At the tail of a toy jet, lit mist should seem to come from an exhaust. This piece forms the exhaust and closes the mist unit.

Datum: the rear end face of the water tank, on its axis; lengthwise to the rear, in mm.
- The tank ends in a rigid ABS flange, 18.5 in diameter, from -3.4 to 0.
- Inside that end lies a vibrating disc between soft rings, which push rearward with 20 N at about 12.5 diameter. They must be held level with the face at 0.
- Mist leaves through a 5 mesh at the disc's centre.
- Two 0.55 leads leave the disc 4.3 above the axis. Their joints must be covered.
- A 3 mm lamp shines down into the mist from above, at 3.25.
- The foam overhead leaves a radius of 10.7.
- Constantly damp. 100,000 a year.

I make it a tube with a bulkhead, injection moulded in ABS, so that it can be cemented to the tank's flange. The tube is about 20.6 mm across and 14.5 mm long, which just fits under the foam.

The front 5.5 mm is a skirt that slides over the flange with about 0.1 mm of room for cement. The bond is roughly π x 18.5 x 3 = 174 mm², so the rings' 20 N gives only 0.11 MPa. A jig must hold the piece home until the cement sets.

The bulkhead, 1.05 mm thick, stops on the tank's end face and so sets the rings' squeeze. Its port is 5 mm, which shows only the mesh and hides the solder joints. A 1.8 mm hole above it lets the leads through, and they leave the tube by the lamp's slot. The hole lies right over their joints, so glue must fill it round the leads.

Behind it, 8 mm of open tube looks like an exhaust and gathers the light. A slot 3.1 mm wide in its top, open to the rear rim, takes the lamp and draws straight out of the mould.

CAD program (CadQuery, mm):

```python
"""Mist nozzle. z runs rearward along the tank's axis and x points up; the tank's rear end face, the brief's datum, lies at z = BULKHEAD_Z = 34.05."""

import cadquery as cq

WALL = 0.95
LED_D = 3
TANK_Z = (1.6, 30.5)
NOZZLE_R, NOZZLE_Z = 10.3, (28.5, 43)
SEAL_ROOM = 2.6
SPRAY_R = 2.5
LEAD_HOLE = (4.3, 0.9)
BULKHEAD_Z = TANK_Z[1] + WALL + SEAL_ROOM
MIST_LAMP = (NOZZLE_R + 1, 0, 37.3)


def lamp_slot():
    """The mist lamp's slot in the top of the nozzle"""
    radius = LED_D / 2 + 0.05
    return (
        cq.Workplane("YZ", origin=(NOZZLE_R - 1.8, 0, MIST_LAMP[2]))
        .moveTo(radius, 0)
        .lineTo(radius + 0.4, 12)
        .lineTo(-radius - 0.4, 12)
        .lineTo(-radius, 0)
        .threePointArc((0, -radius), (radius, 0))
        .close()
        .extrude(2.5)
    )


front, rear = NOZZLE_Z
bore = NOZZLE_R - WALL
nozzle = (
    cq.Workplane("XZ")
    .polyline([
        (bore + 0.04, front),
        (bore - 0.04, BULKHEAD_Z),
        (SPRAY_R, BULKHEAD_Z),
        (SPRAY_R + 0.2, BULKHEAD_Z + WALL + 0.1),
        (bore - 0.1, BULKHEAD_Z + WALL + 0.1),
        (bore - 0.03, rear),
        (NOZZLE_R - 0.03, rear),
        (NOZZLE_R + 0.1, front),
    ])
    .close()
    .revolve(360, (0, 0, 0), (0, 1, 0))
)
lead_hole = (
    cq.Workplane("XY", origin=(LEAD_HOLE[0], 0, BULKHEAD_Z))
    .circle(LEAD_HOLE[1])
    .extrude(WALL + 0.1)
)

result = nozzle.cut(lamp_slot()).cut(lead_hole)
```
